- Carries the thumb's force to one blade of a pair of grooming shears.
- Datum: pivot axis Z; blades meet on Z 0; handles toward +Y.
- Blade butt, welded before the blade is quenched: Y 22, centred on X −3.5, 6 mm wide, Z 0 to 2.9.
- Finger hole centred on X −14.5, Y 69, level with Z 0. Its soft insert has a groove 4.5 mm high with a 21.2 mm floor diameter, and wants 0.2 mm squeeze a side.
- Little-finger rest: M3 × 0.35, 4.1 mm long, 4.4 mm shoulder, pointing away from the pivot; shoulder 85.2 mm from the pivot.
- Bumper: M2, 2.3 mm long, seated at X −1.75, Y 69, Z 0, facing +X.
- Keep to the −X side; the opposite handle has the other.
- Load: 30 N across the hole.
- After hardening, the fitter bends the handle cold to set the blades.
- Wet use; 4,000 a year.

Cold bending after the blade's quench decides the material: 304 stainless doesn't harden in a quench, so the handle stays soft. Lost-wax casting makes the change from a flat butt to a round ring in one piece.

The ring is 25.8 mm outside with a 2.5 mm wall and 4.5 mm height. Its 20.8 mm bore gives the insert its squeeze. Just behind the weld the inner face ramps down below Z 0, so the ring sits centred on that plane.

The shank narrows from 6 mm to 3.6 mm. Its worst section, near Y 25, sees about 30 N × 45 mm / 12.4 mm³ = 109 MPa, about half of what soft 304 bears.

A boss 1.8 mm high adds to the ring wall to give 4.3 mm of thread for the rest. A flat cut 0.15 mm into the rim seats the bumper and leaves 2.35 mm of wall to tap.

The part in CadQuery (millimetres):

```python
"""Thumb handle."""

from math import atan2, degrees
import cadquery as cq

THICK = 2.9
BACK_R = 1
WELD_Y, WELD_X, WELD_W = 22, -3.5, 6  # butt joint to the blade
RING_X, RING_Y, RING_D, RING_WALL, RING_H = 14.5, 69, 25.8, 2.5, 4.5
RING_R = RING_D / 2
SPLAY = degrees(atan2(RING_X, RING_Y))
NECK_L, NECK_W, EDGE_R, BLEND_R = 20, 3.6, 1.2, 6
SHANK = [  # y, middle x, width, top, corner radius
    (WELD_Y, WELD_X, WELD_W, THICK, BACK_R),
    (26, -4.7, 4.8, 2.8, 1.1),
    (31, -6.1, 4, 2.7, EDGE_R),
    (40, -8.4, 3.7, 2.5, EDGE_R),
]
RAMP_START, RAMP_R = 23, 6
BOSS_D, BOSS_H, BOSS_MOUTH = 4.4, 1.8, 3.3  # seat of the finger rest
RING_FLAT = 0.15  # seats the bumper on one ring and meets it on the other
REST_M = 3
STUD_M = 2
RING = cq.Location((-RING_X, RING_Y, 0), (0, 0, 1), SPLAY)
REST_SEAT = cq.Plane(RING * cq.Location((0, RING_R + BOSS_H, 0), (1, 0, 0), -90))
STUD_SEAT = cq.Plane((RING_R - RING_FLAT - RING_X, RING_Y, 0), (0, 1, 0), (1, 0, 0))


def rounded_section(width, height, corner, location):
    outline = cq.Workplane().rect(width, height).val()
    section = outline.fillet2D(corner, outline.Vertices())
    return section.moved(location * cq.Location((0, 0, 0), (1, 0, 0), 90))


def handle_casting():
    """Shank and ring; one casting serves both halves."""
    ring = (
        cq.Workplane()
        .cylinder(RING_H, RING_R)
        .union(cq.Workplane().box(NECK_W, NECK_L, RING_H).translate((0, -NECK_L / 2, 0)))
        .edges("|Z")
        .edges(cq.selectors.BoxSelector((-NECK_W, -RING_R, -1), (NECK_W, 0, 1)))
        .fillet(BLEND_R)
        .cut(cq.Workplane().cylinder(RING_H, RING_R - RING_WALL))
        .faces("|Z")
        .edges("not <Y")
        .fillet(EDGE_R)
    )

    sections = [
        rounded_section(
            width, top + RING_H / 2, corner, cq.Location((x, y, (top - RING_H / 2) / 2))
        )
        for y, x, width, top, corner in SHANK
    ]
    sections.append(
        rounded_section(NECK_W, RING_H, EDGE_R, RING * cq.Location((0, -NECK_L, 0)))
    )
    shank = cq.Workplane(obj=cq.Solid.makeLoft(sections))

    ramp = (  # the inner face runs out in a ramp
        cq.Workplane("YZ")
        .moveTo(RAMP_START, 0)
        .threePointArc((RAMP_START + RAMP_R, -RAMP_R), (RAMP_START, -2 * RAMP_R))
        .hLine(-RAMP_R)
        .vLine(2 * RAMP_R)
        .close()
        .extrude(-RING_X)
    )
    boss = cq.Workplane(REST_SEAT).circle(BOSS_D / 2).extrude(-BOSS_H - RING_WALL / 2)
    flat = cq.Workplane(STUD_SEAT).circle(RING_H).extrude(RING_WALL)

    return (
        cq.Workplane(obj=ring.val().moved(RING))
        .union(shank)
        .cut(ramp)
        .union(boss)
        .cut(flat)
    )


def make_finger_handle():
    return (
        handle_casting()
        .copyWorkplane(cq.Workplane(REST_SEAT))
        .cskHole(REST_M, BOSS_MOUTH, 90, BOSS_H + 2 * RING_WALL)
    )


handle = (
    make_finger_handle()
    .copyWorkplane(cq.Workplane(STUD_SEAT))
    .hole(STUD_M, 2 * RING_WALL)
)

result = handle
```
